Two joints of a robot arm share this motor pinion.

- It drives a 112-tooth gear at 140 mm centres in one joint, and an 80-tooth gear at 108 mm in the other. Both are module 2, 20°, spur.
- Measured from the motor's flange, their teeth run from 29 to 51.
- The motor shaft has a shoulder at 14, then Ø22 up to 40, with a 6 × 6 × 20 key and an M8 thread in its end.
- An end washer, Ø29 × 4, and a cap screw hold the pinion on.
- Room: Ø65 about the shaft, ending at 55
- Torque: 20 N·m, 42 at peak, reversing all day in grease
- 1,200 a year, two to a robot

Both centre distances lead to the same pinion: 28 teeth of module 2, with a 56 mm pitch circle. One part number then serves both joints.

At peak the teeth carry 42/0.028 = 1.5 kN. Over 22 mm of contact that is about 100 MPa at the root, modest for case-hardened 16MnCr5; the hard skin is there for wear under constant reversing. The blank is turned, the keyway broached and the teeth hobbed; after hardening the bore is ground.

The toothed part is 24 mm wide, 1 mm past the mating gear at each end, so small errors in position cost no contact. A Ø40 neck reaches back to the shaft's shoulder. The bore ends at 41, 1 mm beyond the shaft, so the washer clamps the pinion and not the shaft's end. A Ø31 recess in the front takes the washer and all but 1 mm of the screw head, which keeps the pinion inside its room. At least 10 mm of metal remains under the teeth.

The part in build123d (millimetres):

```python
"""Main pinion."""

import functools
import math
from typing import NamedTuple
from build123d import *

LEAD = 0.5  # lead-in chamfer
SLIP = 0.02
PITCH = {3: 0.5, 4: 0.7, 5: 0.8, 6: 1, 8: 1.25, 10: 1.5, 12: 1.75, 16: 2, 20: 2.5}
CLEAR = {3: 3.4, 4: 4.5, 5: 5.5, 6: 6.6, 8: 9, 10: 11, 12: 13.5, 16: 17.5, 20: 24}
COUNTERBORE = {4: 8, 5: 10, 6: 11, 8: 15, 10: 18, 12: 20, 16: 26, 20: 44}
DRILL_POINT, JIG_POINT = 140, 118
BACKLASH = 0.1


def point(way, level, at=(0, 0)):
    """A point at a level along an axis; at gives its other two coordinates, in the order x, y, z."""
    rest = list(at)
    rest.insert("XYZ".index(way[1]), level)
    return Vector(*rest)


def face(way, level=0, at=(0, 0)):
    """The plane there that looks along way."""
    return Plane(point(way, level, at), x_dir=(0, 1, 0) if way[1] == "X" else (1, 0, 0), z_dir=point(way, int(way[0] + "1")))


def spot(way, level=0, at=(0, 0)):
    return face(way, level, at).location


def polar(r, angle, about=(0, 0)):
    return about[0] + r * math.cos(math.radians(angle)), about[1] + r * math.sin(math.radians(angle))


def circle(d, count, start=0, about=(0, 0)):
    return [polar(d / 2, start + 360 * k / count, about) for k in range(count)]


def corners(u0, v0, u1, v1):
    return [(u0, v0), (u1, v0), (u1, v1), (u0, v1)]


def outline(way, level, points, radius=0, inset=0):
    """A polygon with round corners, sketched on the plane that looks along way."""
    plane = face(way, level)
    flat = [tuple(plane.to_local_coords(point(way, level, p)))[:2] for p in points]
    if sum(a[0] * b[1] - a[1] * b[0] for a, b in zip(flat, flat[1:] + flat[:1])) < 0:
        flat.reverse()
    with BuildSketch(plane) as sketch:
        Polygon(*flat, align=None)
        if inset:
            offset(amount=-inset, kind=Kind.INTERSECTION)
        if radius:
            fillet(sketch.vertices(), radius)
    return sketch.sketch


def spin(points, on=Plane.XY, radius=0, mode=Mode.ADD):
    """Revolves a section of (diameter, height) points about the plane's normal."""
    with BuildSketch(Plane(on.origin, x_dir=on.x_dir, z_dir=-on.y_dir)) as sketch:
        Polygon(*[(d / 2, z) for d, z in points], align=None)
        if radius:
            fillet([v for v in sketch.vertices() if v.X > 1], radius)
    revolve(sketch.sketch, Axis(on.origin, on.z_dir), mode=mode)


class Steps(NamedTuple):
    """A turned section from z = start: (diameter, up to z) outside and inside, all outer corners chamfered."""

    start: float
    outside: list
    inside: list = ()
    edge: float = LEAD

    def section(self):
        def side(steps):
            levels = [self.start, *(z for _, z in steps)]
            return [Vector(d / 2, z) for (d, _), a, b in zip(steps, levels, levels[1:]) for z in (a, b)]

        rim, out = side(self.outside) + side(self.inside or [(0, self.outside[-1][1])])[::-1], []
        for before, here, after in zip(rim[-1:] + rim, rim, rim[1:] + rim[:1]):
            size = min(self.edge, 0.4 * (here - before).length, 0.4 * (after - here).length)
            broken = size > 0.1 and here.X > 0 and (here - before).cross(after - here).Z > 0
            out += [here + (p - here).normalized() * size for p in (before, after)] if broken else [here]
        return [(2 * p.X, p.Y) for p in out]


class Holes(NamedTuple):
    """Holes for screws of size m (or reamed or drilled to m) in the face that looks along way."""

    kind: str  # "clear", "sunk", "tap", "tap through", "ream" or "drill"
    m: float
    way: str
    level: float
    at: list
    depth: float
    bore: float = 0  # depth of the counterbore
    frame: Location = Location()
    blind: bool = False  # drilled or reamed in a jig, and ends in the metal
    fine: float = 0  # the pitch, if it isn't the coarse one

    @property
    def pitch(self):
        return self.fine or PITCH[self.m]

    @property
    def d(self):
        return CLEAR[self.m] if self.kind in ("clear", "sunk") else round(self.m - self.pitch + 0.01, 1) if "tap" in self.kind else self.m - 0.2 * (self.kind == "ream")

    @property
    def drilled(self):
        return self.depth + (2.5 * self.pitch if self.kind == "tap" else 1.5 if self.kind == "ream" and not self.blind else 0)

    def places(self):
        return [self.frame * spot(self.way, self.level, p) for p in self.at]

    def solids(self):
        sized = [(self.m, 0), (self.m, -self.depth), (self.d, -self.depth)]
        mouth = {"sunk": [(2.24 * self.m, 0), (self.d, self.d / 2 - 1.12 * self.m)], "tap": sized, "ream": sized}
        d = self.m if self.kind == "tap through" else self.d
        wall = [(COUNTERBORE[self.m], 0), (COUNTERBORE[self.m], -self.bore), (d, -self.bore)] if self.bore else mouth.get(self.kind, [(d, 0)])
        tip = d / 2 / math.tan(math.radians((JIG_POINT if self.blind else DRILL_POINT) / 2))
        with BuildPart() as hole:
            spin(dict.fromkeys([(0, 0), *wall, (d, -self.drilled), (0, -self.drilled - tip)]))
        return [place * hole.part for place in self.places()]

    def threads(self):
        return [{"male": False, "d": self.m, "pitch": self.pitch, "from": list(p.position), "to": list((p * Pos(0, 0, -self.depth)).position)} for p in self.places()]


def machine(cuts):
    """Takes the named features off the piece that is being built."""
    for cut in cuts.values():
        add(cut.solids(), mode=Mode.SUBTRACT, clean=False)


def key_top(d, width):
    return d / 2 + 0.4 * width + 0.2


def broach(d, width, z0=-200, z1=200):
    """The hub's keyway."""
    extrude(outline("+Z", z0, corners(0, -width / 2, key_top(d, width), width / 2)), z1 - z0, mode=Mode.SUBTRACT)


def tooth_gap(module, teeth, heights=(0, 1.1)):
    """One flank of the gap between two 20 degree involute teeth, as (radius, angle from the gap's middle)."""
    pitch, pressure = module * teeth / 2, math.radians(20)
    base, root = pitch * math.cos(pressure), pitch - 1.25 * module
    involute = lambda a: math.tan(a) - a
    half = lambda r: math.degrees((math.pi * module / 2 + BACKLASH) / 2 / pitch - involute(pressure) + involute(math.acos(min(base / r, 1))))
    low = max(base, pitch - module)
    return [(root, 0.8 * half(root)), *((r, half(r)) for r in (low, *(pitch + h * module for h in heights)))]


class Teeth(NamedTuple):
    module: float
    count: int
    z0: float
    z1: float

    @property
    def tip(self):
        return self.module * (self.count + 2)

    def hob(self):
        """Cuts the gaps; a tooth lies on +x."""
        left, right = ([polar(r, side * a) for r, a in tooth_gap(self.module, self.count)] for side in (1, -1))
        with BuildSketch(Plane.XY.offset(self.z0)) as gap:
            with BuildLine():
                Polyline(left[1], left[0], right[0], right[1])
                ThreePointArc(*right[1:])
                Line(right[3], left[3])
                ThreePointArc(*left[1:])
            make_face()
        cutter = extrude(gap.sketch, self.z1 - self.z0, dir=(0, 0, 1), mode=Mode.PRIVATE)
        with PolarLocations(0, self.count, 180 / self.count):
            add(cutter, mode=Mode.SUBTRACT)

    def socket(self):
        """The outline of the splined hole in which these teeth slide."""
        flank = [(r, a - math.degrees(SLIP / r)) for r, a in tooth_gap(self.module, self.count, (-0.3, 0.3, 1.2))]
        gap = [*((r, -a) for r, a in flank[::-1]), *flank]
        return [polar(r, a + (k + 0.5) * 360 / self.count) for k in range(self.count) for r, a in gap]


def turned(steps, cuts=None, teeth=None, keyway=None, grooves=(), recesses=()):
    """A turned piece with its grooves outside and recesses inside (diameter, from, to), holes, teeth and keyway."""
    with BuildPart() as piece:
        spin(steps.section())
        for d, z0, z1 in grooves:
            spin(corners(d, z0, 2 * d, z1), mode=Mode.SUBTRACT)
        for d, z0, z1 in recesses:
            spin(corners(0, z0, d, z1), mode=Mode.SUBTRACT)
        machine(cuts or {})
        if keyway:
            broach(*keyway)
        if teeth:
            teeth.hob()
    return piece.part


BEARINGS = {6000: (10, 26, 8), 6005: (25, 47, 12), 6202: (15, 35, 11), 6203: (17, 40, 12), 6204: (20, 47, 14), 6205: (25, 52, 15), 6805: (25, 37, 7), 6816: (80, 100, 10), 7001: (12, 28, 8)}


class Motor(NamedTuple):
    frame: int
    pilot: int
    bolt_circle: int
    bolt: int
    flange: int
    stack: tuple  # where front shield, stator, rear shield, brake and encoder end
    register: int
    rotor: int
    bearings: tuple
    seal: tuple
    nose: tuple  # the pinion's seat: diameter, from, to
    tail: tuple  # seats of the brake's hub and of the code disc
    key: tuple
    tie: int
    end_screw: int
    cap: int
    discs: int = 1  # of the brake

    @property
    def large(self):
        return self.frame > 100

    @property
    def body(self):
        return self.frame - 4

    @property
    def seats(self):
        """Where the front and the rear bearing begin."""
        return -6 - BEARINGS[self.bearings[0]][2], self.stack[2] + 5

    @property
    def core(self):
        return BEARINGS[self.bearings[0]][0] + 3

    @property
    def hub(self):
        """Across the flats of the brake's hub."""
        return self.tail[0] + 9

    @property
    def disc_levels(self):
        return [self.stack[2] - 11 - 7 * k for k in range(self.discs)]

    @property
    def keys(self):
        return (self.nose[0], self.key, self.nose[1] + 3), (self.tail[0], self.key, self.stack[3] + 6)

    @property
    def washer(self):
        return self.end_screw + 0.4, self.nose[0] + 7, math.ceil(self.end_screw / 2)

    @property
    def plugs(self):
        """The mouths of the power and of the encoder plug: at the side of the large motor, at the back of the small one."""
        if self.large:
            return face("+X", self.body / 2 + 20, (0, self.stack[1] + 18)), face("-Y", -self.cap / 2 - 12, (0, self.stack[4] + 18))
        return face("-Z", self.stack[3] - 20, (self.body / 2 - 8, 0)), face("-Z", self.stack[4] - 8)

    def bolts(self, about=(0, 0)):
        return circle(self.bolt_circle, 4, 45, about)

    def ties(self, kind, level, depth):
        return Holes(kind, self.tie, "-Z", level, circle((self.body + self.register) / 2, 4, 22.5), depth)

    def lead_hole(self, level, depth):
        return Holes("drill", 5, "-Z", level, [((self.body + self.register) / 4, 0)], depth)

    def encoder_holes(self, kind, level, depth):
        return Holes(kind, 3, "-Z", level, circle(self.cap + 8, 2, 135), depth)


MAIN = Motor(130, 110, 145, 8, 12, (-36, -128, -163, -201, -241), 100, 78, (6205, 6204), (25, 40, 7), (22, 14, 40), (18, 10), (6, 20), 5, 8, 84)


def pinion_steps(m, teeth):
    d, start, end = m.nose
    return Steps(start, [(d + 18, teeth.z0), (teeth.tip, teeth.z1)], [(d, end + 1), (d + 9, teeth.z1)], 0.3)


@functools.cache
def make_pinion(m, teeth):
    return turned(pinion_steps(m, teeth), teeth=teeth, keyway=(m.nose[0], m.key[0]))


MAIN_PINION = Teeth(2, 28, 28, 52)

result = make_pinion(MAIN, MAIN_PINION)
```
